Two identical floats, stacked, must displace at least 30 ml of water near a swimming robot's motor to help carry it, down to 10 m in fresh or sea water; that makes ten a year. They stand on the rear face of a flat ring, 56 mm inside and 82 outside, and from its centre, with x up and y to one side, they share the space behind it with a frame ring of 66 mm bore, a flat cheek at y = 28, a rack that slides past 1.7 mm below the centre, and a plug 13.5 mm across at x = 11.5, y = -16.4, while a fixed drive block begins 32 mm behind the ring.

Everything that moves here passes below the centre, so the float takes the upper half of the circle. I cut it from rigid closed-cell polyurethane foam, because a soft foam would shrink at 10 m and lose its lift.

Its outline keeps 0.6 mm from the frame's bore and from the cheek, which gives a radius of 32.4 mm and a flat at y = 27.4. A notch below x = 20 and beyond y = -8 leaves the plug free by more than 1 mm. The corners have 2 mm radii. At 15 mm thick, two layers take 30 of the 32 mm. The face is about 1,140 mm², so each layer displaces 17 ml and the pair 34. The edge overlaps the ring by 4.4 mm, which is the land for bonding the first layer. The second is bonded to the first.

The model, in CadQuery:

```python
"""Plate float. One layer, with +x upward; it stands inside the frame's foot and beside its cheek."""

import math

import cadquery as cq

PLATE_FLOAT_T = 15
PLATE_FLOAT_PLAY = 0.6
PLATE_FLOAT_NOTCH = (20, 8)  # they leave the motor's plug free, below this height and beyond this side
DRIVE_AT = (-49, -10, 6)  # the drive's place in the robot's own axes: toward the nose, sideways (opposite to y here) and up from the centre line
GUIDE_T = 14
COVER_T = 4
FOOT_BORE = 66

r, cheek = FOOT_BORE / 2 - PLATE_FLOAT_PLAY, GUIDE_T + COVER_T - DRIVE_AT[1] - PLATE_FLOAT_PLAY
layer = (
    cq.Workplane("XY")
    .moveTo(0, cheek)
    .lineTo(0, -PLATE_FLOAT_NOTCH[1])
    .lineTo(PLATE_FLOAT_NOTCH[0], -PLATE_FLOAT_NOTCH[1])
    .lineTo(PLATE_FLOAT_NOTCH[0], -math.sqrt(r**2 - PLATE_FLOAT_NOTCH[0] ** 2))
    .threePointArc((r, 0), (math.sqrt(r**2 - cheek**2), cheek))
    .close()
    .extrude(PLATE_FLOAT_T)
    .edges("|Z")
    .fillet(2)
)

result = layer
```
